- Needed: 12 a year, one for each leg of a small walking robot.
- It holds the knee servo by its upper end and ties the thigh's two side plates together.
- Datum: the middle of the servo's upper end; x along the knee axis, y backward, z up.
- Servo: outer flange faces at x = ±18, with M2.5 nuts at y = ±11, z = -2.8. Below z = -5.6 the case stands out past the flanges.
- Side plates: inner faces at x = ±26, each with 2.7 mm holes at z = 4, y = ±3.5 and ±10.5.
- A 3 mm lead climbs past the back, with its middle at y = 20 by the servo's upper end and at y = 23 by z = 5.
- Room above: up to z = 10, because the hip's servos swing there.
- Load: the knee's full 8 N m about x, with shocks from steps and falls.

The knee's whole torque passes through this piece, from four servo screws into eight plate screws. It is milled from 6061-T6 as one block, 52 x 33 x 7 mm, with two 3 mm ears.

The ears grip the flanges with 0.1 mm of play and end 0.3 mm short of the case. With the ear holes 22 mm apart, 8 N m puts 8,000 / 22 / 2 = 182 N on each screw. At the side plates the outer screws take 4,000 x 10.5 / 245 = 171 N.

The 7 mm thickness leaves metal round the M2.5 threads, which run 8 mm into each end. A notch 2 mm deep and 34 mm wide in the back edge gives the lead room. There is also a 10 mm hole in the middle, and a recess 1.5 mm deep in the face away from the servo, which ends 2 mm short of the threads.

CAD program (OpenSCAD, mm):

```openscad
// Knee mount. The thigh's cross plate, drawn upside down with its ears up: z points down and y forward, and the knee servo's far end stands on z = KNEE_MOUNT_T.

$fn = 96;
eps = 0.01;

BOTH = [1, -1];
CLEAR = 2.7;  // clearance hole for M2.5
GAP = 0.3;  // between the ears' ends and the servo's case
LEAD_IN = 0.3;
FORK_PLAY = 0.1;
EDGE_TAP = 8;  // depth of the tapped holes in a plate's edge
COVER_R = 3.5;
EAR_T = 3;

// Large servo
width = 40.2;  // over the flanges
far = 52.1;  // from the axis to the far end
thick = 46;
span = 36;  // over the two flanges, along the axis
body = 29;  // width between the flanges
row = 17.3;  // the flanges' M2.5 nuts stand at x = +-row
end_row = 11;  // and two more across the far end
proud = 3;
thread = 2.5;
face = thick / 2 + proud;
fork = (span + FORK_PLAY) / 2;  // from the middle to an ear's inner face

ANKLE_Z = 59;
SHIN = 138;
KNEE_Z = ANKLE_Z + SHIN;
KNEE_MOUNT_T = 7;
KNEE_MOUNT_W = 33;
KNEE_EAR_W = 30;
KNEE_HOLE = 10;
KNEE_RECESS = [32, 22, 5];  // width, height, corner radius
KNEE_RECESS_DEPTH = 1.5;
KNEE_NOTCH = [0, -body / 2 - 4.5, 34, 9];  // the knee's lead passes here at the back
KNEE_MOUNT_Z = KNEE_Z + far;
KNEE_SCREW_Y = [-10.5, -3.5, 3.5, 10.5];
KNEE_SCREW_Z = KNEE_MOUNT_Z + 4;

module rounded_rectangle(wide, high, radius) {
    offset(r = radius)
        square([wide - 2 * radius, high - 2 * radius], center = true);
}

// Round-cornered opening, spot = [x, y, width, height].
module window(spot, radius) {
    translate([spot[0], spot[1]])
        rounded_rectangle(spot[2], spot[3], radius);
}

// Two ears that lie outside a servo's flanges; the web under them runs from z = 0 to web.
module saddle_ears(web, ear_w, holes_y) {
    top = web + (width - body) / 2 - GAP;
    difference() {
        for (side = [0, 1])
            mirror([side, 0, 0])
                rotate([90, 0, 0])
                    linear_extrude(height = ear_w, center = true)
                        // The inner top edge is the first that a servo meets.
                        polygon([
                            [fork, 0],
                            [fork + EAR_T, 0],
                            [fork + EAR_T, top],
                            [fork + LEAD_IN, top],
                            [fork, top - LEAD_IN]
                        ]);
        for (y = holes_y)
            translate([0, y, web + width / 2 - row])
                rotate([0, 90, 0])
                    cylinder(d = CLEAR, h = 2 * (fork + EAR_T + 1), center = true);
    }
}

difference() {
    union() {
        linear_extrude(height = KNEE_MOUNT_T)
            difference() {
                square([2 * face, KNEE_MOUNT_W], center = true);
                circle(d = KNEE_HOLE);
                window(KNEE_NOTCH, COVER_R);
            }
        saddle_ears(KNEE_MOUNT_T, KNEE_EAR_W, [for (s = BOTH) s * end_row]);
    }
    translate([0, 0, -eps])
        linear_extrude(height = KNEE_RECESS_DEPTH + eps)
            rounded_rectangle(KNEE_RECESS[0], KNEE_RECESS[1], KNEE_RECESS[2]);
    for (s = BOTH, y = KNEE_SCREW_Y)
        translate([s * (face + eps), y, KNEE_MOUNT_Z + KNEE_MOUNT_T - KNEE_SCREW_Z])
            rotate([0, -s * 90, 0])
                cylinder(d = thread, h = EDGE_TAP + eps);
}
```
